- Senses a knock on a robot vacuum's bumper and reports it to a slotted light barrier.
- Datum: the pivot axis and the lever's mid-plane.
- Pivot: a 4.2 mm peg, with 4.3 mm between its shoulder and a washer.
- Bumper: an inner wall of 157.1 mm radius, centred at x −87.2, y 95.1. The lever touches it near the x axis. A knock moves the wall 4 mm in the direction 120° from +x.
- Spring: 5 mm outside, 0.4 mm wire, pushing toward −y at x 17. It is 14 mm long at rest, ending at y 16.5, and gives 1.3 N, rising to about 2.2 N.
- Light barrier: 18 mm from the pivot at 95° from +x. Its slot is 4.4 mm wide radially, begins 3.5 mm above the mid-plane and is 5.5 mm deep.
- The robot's other side is a mirror image.
- Indoors, dusty; 200,000 a year.

A light knock must turn the lever freely, so I mould it in acetal, which slides well on the peg without grease. The bore is 4.5 mm.

The arm is 34 mm long and ends in a 3 mm radius that slides along the curved wall. The 4 mm stroke turns it about 9.3°. A vane 2.6 mm wide stands in the light beam at rest; at 18 mm radius it moves 18 × sin 9.3° = 2.9 mm and clears the beam.

The spring sits on a flat 2.5 mm from the arm's centre line, round a peg with a tapered end. At full stroke the tip carries 1.1/sin 46° = 1.5 N, as the wall meets it at a slant; of this, 2.2 × 17/34 = 1.1 N acts across the arm. On the 3 × 4 mm arm that gives 1.1 × 17/6 = 3 MPa.

The vane reaches 7.5 mm to both sides of the mid-plane. The lever is therefore the same either way up, and one mould serves left and right. It parts at half its height.

CAD program (build123d, mm):

```python
"""Bumper lever."""

from math import cos, hypot, radians, sin, sqrt, tan
from build123d import *

SIDES = (1, -1)  # up, down from the mid-plane
DRAFT = 0.6
RADIUS = 160
SEAM_Z = 54.5
BUMPER_WALL = 2.8
LEVER_AT, LEVER_ANGLE, LEVER_Z, LEVER_T, LEVER_TIP_R = (126, 28), 60, 46.5, 4, 3
LEVER_SPRING_AT = 17
VANE_R = 18
VANE_ANGLE = 95


def upward(wire):
    face = Face(wire)
    return face if face.normal_at().Z > 0 else -face


def outline(*corners):
    """A polygon through (x, y) or (x, y, corner radius)."""
    face = upward(Wire.make_polygon([c[:2] for c in corners]))
    for x, y, r in (c for c in corners if len(c) == 3 and c[2]):
        face = face.fillet_2d(r, [face.vertices().sort_by_distance((x, y, 0))[0]])
    return face


def oblong(x0, x1, y0, y1, r=0, grow=0):
    x0, x1, y0, y1 = min(x0, x1) - grow, max(x0, x1) + grow, min(y0, y1) - grow, max(y0, y1) + grow
    return outline((x0, y0, r), (x1, y0, r), (x1, y1, r), (x0, y1, r))


def around(at, length, width, r=0):
    return oblong(at[0] - length / 2, at[0] + length / 2, at[1] - width / 2, at[1] + width / 2, r)


def disc(d, at=(0, 0)):
    return Pos(*at) * Face(Wire.make_circle(d / 2))


def path(*steps):
    """A closed outline: a point is reached by a line, a pair (through, to) by an arc."""
    edges, here = [], steps[0]
    for step in (*steps[1:], steps[0]):
        arc = isinstance(step[0], tuple)
        to = step[1] if arc else step
        if hypot(to[0] - here[0], to[1] - here[1]) > 1e-6:
            edges.append(Edge.make_three_point_arc(here, step[0], to) if arc else Edge.make_line(here, to))
        here = to
    return upward(Wire(edges))


def turned_by(angle, shape):
    return Rot(0, 0, angle) * shape


def rounded(solid, z, radius):
    """With its edges at the height z rounded."""
    return solid.fillet(radius, solid.edges().filter_by_position(Axis.Z, z - 0.01, z + 0.01))


def prisms(sketches, z0, z1, draft=0, on=Plane.XY, radius=0):
    """Extrusions from z0 to z1 that narrow by the draft on their way, and end in a rounded edge if there is a radius."""
    out = []
    for face in (f for s in (sketches if isinstance(sketches, list) else [sketches]) for f in s.faces()):
        solid = Solid.extrude(Pos(0, 0, z0) * face, (0, 0, z1 - z0))
        if draft:
            sides = [f for f in solid.faces() if abs(f.normal_at().Z) < 0.5]
            solid = solid.draft(sides, Plane((0, 0, z0), z_dir=(0, 0, 1 if z1 > z0 else -1)), draft)
        out.append(on.location * (rounded(solid, z1, radius) if radius else solid))
    return out


def lathed(profile, at=(0, 0), on=Plane.XY):
    """A profile of (radius, height), revolved."""
    return on.location * Pos(*at) * Solid.revolve(Plane.XZ.location * profile, 360, Axis.Z)


def clipped(solids, within):
    return solids if within is None else [s for solid in solids for s in (solid & within).solids()]


def pad(sketches, z0, z1, draft=DRAFT, on=Plane.XY, within=None, radius=0):
    """Drawn at its root z0."""
    add(clipped(prisms(sketches, z0, z1, draft, on, radius), within))


def holes(d, places, z0, z1, on=Plane.XY, lead=0):
    """Plain holes from z0, with a lead-in chamfer there."""
    way = 1 if z1 > z0 else -1
    mouth = [(d / 2 + lead, z0), (d / 2, z0 + way * lead)] if lead else [(d / 2, z0)]
    add([lathed(outline((0, z0), *mouth, (d / 2, z1), (0, z1)), at, on) for at in places], mode=Mode.SUBTRACT)


def turn(*profile, at=(0, 0), on=Plane.XY, mode=Mode.ADD):
    add(lathed(path(*profile), at, on), mode=mode)


LEVER_WALL_R = RADIUS - BUMPER_WALL - (SEAM_Z - LEVER_Z + LEVER_T / 2) * tan(radians(DRAFT)) - 0.02
_along = LEVER_AT[0] * cos(radians(LEVER_ANGLE)) + LEVER_AT[1] * sin(radians(LEVER_ANGLE))
LEVER_L = sqrt(_along**2 - hypot(*LEVER_AT) ** 2 + (LEVER_WALL_R - LEVER_TIP_R) ** 2) - _along  # its tip touches the bumper

with BuildPart() as lever:  # the same both ways up, so it serves left and right
    plan = disc(8) + oblong(0, LEVER_L, -1.5, 1.5) + disc(2 * LEVER_TIP_R, (LEVER_L, 0)) + oblong(LEVER_SPRING_AT - 3.5, LEVER_SPRING_AT + 3.5, 0, 2.5) + turned_by(VANE_ANGLE, oblong(0, VANE_R, -1.5, 1.5))
    for way in SIDES:
        pad(plan, 0, way * LEVER_T / 2)
        pad(turned_by(VANE_ANGLE, around((VANE_R, 0), 1.6, 2.6)), 0, way * 7.5)
    turn((0, 2), (1.9, 2), (1.9, 5), (1.3, 6), (0, 6), at=(-LEVER_SPRING_AT, 0), on=Plane((0, 0, 0), x_dir=(-1, 0, 0), z_dir=(0, 1, 0)))
    holes(4.5, [(0, 0)], -LEVER_T / 2, LEVER_T / 2)

result = lever.part
```
